When a desktop robot arm is idle its motors should be off, and it has no brakes. It then lies back in a cradle on top of the electronics box. Please design that cradle.

Datum: the lid's top face, x forward from the cradle's middle. The lid reaches 41 to each side, 42.5 round the screws, and 21.5 forward; the waist housing begins at x 27.5. Two M4 thumb screws with 8 mm of thread hold the cradle down at x -0.5, y ±37. They pass the 2 mm lid too, and have collars 8.6 across. A 4 mm peg, 2 high, stands up at x 15.5, y 35.

The arm is a 20 mm square bar that swings down about a cross axis at x 91.5, height 66.8. It should come to rest 14° below level, lower at the back, and may arrive several millimetres off to one side. A motor fault could press it down with 90 N. One per arm, 200 a year.

At x 0 the bar's underside is 33.6 mm above the lid when it slopes 14°. That fixes the notch: its floor is at 33.4 and slopes with the bar. It is 21 mm wide for the lowest 4 mm, then opens to 35.6, so a bar that comes down up to 7.8 mm off centre slides in.

The notch tops a blade, 24 x 38 mm, which spreads into two pads on the lid. The two legs beside the arch below lean outward, so a load bends them. The thin lid gives, so I count the pads as held up only at the screws, where the box stands under the lid: half of 90 N acts 19.7 mm outside a leg's thinnest section, 4.6 x 24 mm, and 45 x 19.7 / (24 x 4.6² / 6) is 10.5 MPa. Printed PETG bears about 25 MPa across its layers, so the legs hold. The pads are 43 x 15 and 4 mm thick, flush with the lid's straight sides. Each has a seat 2 mm deep for the screw's collar, which leaves 4 mm of thread below the lid. A hole under one pad takes the peg.

An arch, 42 wide and 16 high, saves plastic between the pads. I print it in PETG, standing on the pads, with supports under the arch.

The model, in build123d:

```python
"""Arm rest. The cradle in which the folded arm is parked; it stands on z = 0."""

import math
from build123d import *

CLEAR = {2: 2.4, 2.5: 2.9, 3: 3.4, 4: 4.5, 5: 5.5}  # ISO 273, medium
BOX_HALF = 41
PEG_AT = (-76, 35)
PEG_H = 2
THUMB_X, THUMB_Y = (-149, -92), 37
REST_X, REST_L, REST_W, REST_H, REST_SLOPE = -91.5, 24, 38, 53, 14
REST_PAD_L, REST_PAD_T, REST_PAD_IN, REST_SPOT = 43, 4, 26, 2
REST_KNEE, REST_FOOT_L, REST_FOOT_W, REST_ARCH, REST_NOTCH = 12.5, 34, 56, (21, 16), 19
BEAM = 20
DOWN = (Align.CENTER, Align.CENTER, Align.MAX)
CUT = Mode.SUBTRACT


def facing(at, way):
    """A place whose z points the given way."""
    return Plane(origin=at, z_dir=way).location


def bore(d, depth):
    """A hole that runs down from each current location."""
    Cylinder(d / 2, depth, align=DOWN, mode=CUT)


rise = REST_L / 2 * math.tan(math.radians(REST_SLOPE))
with BuildPart() as rest:
    with BuildSketch(Plane.XZ):
        Polygon((-REST_FOOT_L / 2, REST_PAD_T), (-REST_FOOT_L / 2, 0), (REST_FOOT_L / 2, 0), (REST_FOOT_L / 2, REST_PAD_T), (REST_L / 2, REST_KNEE),
                (REST_L / 2, REST_H + rise), (-REST_L / 2, REST_H - rise), (-REST_L / 2, REST_KNEE), align=None)
    extrude(amount=BOX_HALF, both=True)
    with BuildSketch(Plane.YZ):
        side = [(REST_FOOT_W / 2, 0), (REST_FOOT_W / 2, REST_PAD_T), (REST_W / 2, REST_KNEE), (REST_W / 2, REST_H + 2 * rise)]
        Polygon(*side, *[(-y, z) for y, z in side[::-1]], align=None)
    extrude(amount=REST_PAD_L, both=True, mode=Mode.INTERSECT)
    with BuildSketch(), GridLocations(1, BOX_HALF + REST_PAD_IN, 1, 2):
        RectangleRounded(REST_PAD_L, BOX_HALF - REST_PAD_IN, 1.5)
    extrude(amount=REST_PAD_T)
    with BuildSketch(Plane.YZ):
        with BuildLine():
            ThreePointArc((-REST_ARCH[0], 0), (0, REST_ARCH[1]), (REST_ARCH[0], 0))
            Line((REST_ARCH[0], 0), (-REST_ARCH[0], 0))
        make_face()
    extrude(amount=REST_PAD_L, both=True, mode=CUT)
    with BuildSketch(Plane(Pos(0, 0, REST_H) * Rot(0, -REST_SLOPE, 0) * Plane.YZ.location)):
        side = [(BEAM / 2 + 0.5, -REST_NOTCH), (BEAM / 2 + 0.5, 4 - REST_NOTCH), (REST_W / 2 - 1.2, 0), (REST_W / 2 - 1.2, 1)]
        Polygon(*side, *[(-y, z) for y, z in side[::-1]], align=None)
    extrude(amount=REST_L, both=True, mode=CUT)
    with Locations(*[(THUMB_X[1] - REST_X, s * THUMB_Y, REST_PAD_T) for s in (-1, 1)]):
        CounterBoreHole(CLEAR[4] / 2, 5, REST_SPOT)
    with Locations(facing((PEG_AT[0] - REST_X, PEG_AT[1], 0), (0, 0, -1))):  # takes the box's peg
        bore(CLEAR[4], PEG_H + 0.5)

result = rest.part
```
